A marking is wanted on the front of a smoked plastic enclosure cover, in one upper corner, where it is seen at once but hides little of the inside. Measure from the corner of the box's 320 x 640 mm outline. The flat front starts about 7.2 mm in from both edges. A screw cup, 20.6 mm across at the front, is centred 12.5 mm from both edges and must stay free for a screwdriver.

Leave room for one line of print, 40 x 12 mm. The surface is smooth polycarbonate, indoors, wiped clean now and then, at -25 to 40 °C. There is no load. We use 6,000 a year, and one shape should serve left and right corners.

A diagonal band across the corner passes round the screw and leaves the middle of the cover clear. It is symmetrical about the corner's bisector, so a quarter turn makes it fit the opposite corner.

The ends follow the cover's edges, 7.5 mm in from the outline, just inside the flat. Along each edge the band runs from 31 to 53 mm from its own corner point. That makes it 15.6 mm wide, with a short side of 44 mm, enough for the 40 x 12 mm line. About 4.5 mm stays free between band and screw cup.

The material is white self-adhesive polyester film, 0.2 mm thick, which stands wiping and adds almost nothing to the depth. A steel-rule die cuts it; the corners are rounded to 0.5 mm.

CAD program (FreeCAD, mm):

```python
"""Label, drawn for the upper left corner: X to the right, Y up, Z out of the cover's front.

The origin is the band's own corner point, 7.5 mm in from both edges of the box's outline.
"""

import FreeCAD as App
import Part
from FreeCAD import Vector

LABEL_FROM = 31
LABEL_TO = 53
LABEL_R = 0.5
LABEL_T = 0.2
LABEL_OUTLINE = [(0, -LABEL_FROM), (0, -LABEL_TO), (LABEL_TO, 0), (LABEL_FROM, 0)]

points = [Vector(x, y, 0) for x, y in LABEL_OUTLINE]
outline = Part.Face(Part.makePolygon(points + points[:1]))
label = outline.extrude(Vector(0, 0, LABEL_T))

# the upright edges are the only ones centred at mid-thickness
corners = [e for e in label.Edges if abs(e.CenterOfMass.z - LABEL_T / 2) < 1e-6]
label = label.makeFillet(LABEL_R, corners)

result = label
Part.show(result)
```
